The open end of a flute's foot joint is a bare tube, 19.8 mm outside with a wall of only 0.4 mm, cut square. It dents when the joint is stood on end or knocked. Please design a ring that stiffens it.

It sits flush with the tube's end and never comes off. When the joint is laid down it rests on this ring and on one at the other end, 22.2 mm across, so the two must match. Nothing else on the tube comes within 19 mm of the end. The ring is handled daily with damp hands and must match a silver-plated tube. 4,000 a year.

A 0.4 mm edge needs a thicker hoop round it, so most of the metal goes into a round bead right at the end. The bead is 2.1 mm long and 22.2 mm across, the same as the far ring, so the joint lies level. Over the 19.85 mm bore that makes it about 1.2 mm thick at the crown. The rounded crown has no sharp edge to catch or to wear through its plating.

Behind the bead runs a 1.3 mm band, swelling slightly and then falling to 20.6 mm. It lengthens the solder lap to 3.4 mm and adds little weight.

The bore is 0.05 mm over the tube on the diameter, for solder to run in. The ring is nickel silver, turned from tube with bore and profile in one chucking so that they are concentric.

CAD program (CadQuery, mm):

```python
"""End ring."""

import cadquery as cq

BORE = 19
WALL = 0.4
TUBE_R = BORE / 2 + WALL
SOLDER_GAP = 0.05  # on the diameter
BEAD_D, BEAD_L, BAND_D, BAND_L = 22.2, 2.1, 20.6, 1.3  # the rings
BEAD_RISE, BAND_SWELL = 0.6, 0.15
bore = 2 * TUBE_R + SOLDER_GAP
band_l = BAND_L

edge = BEAD_D / 2 - BEAD_RISE
result = (
    cq.Workplane("XZ")
    .moveTo(edge, 0)
    .threePointArc((BEAD_D / 2, BEAD_L / 2), (edge, BEAD_L))
    .sagittaArc((BAND_D / 2, BEAD_L + band_l / 2), -BAND_SWELL)
    .lineTo(BAND_D / 2, BEAD_L + band_l)
    .lineTo(bore / 2, BEAD_L + band_l)
    .lineTo(bore / 2, 0)
    .close()
    .revolve(360, (0, 0), (0, 1))
)
```
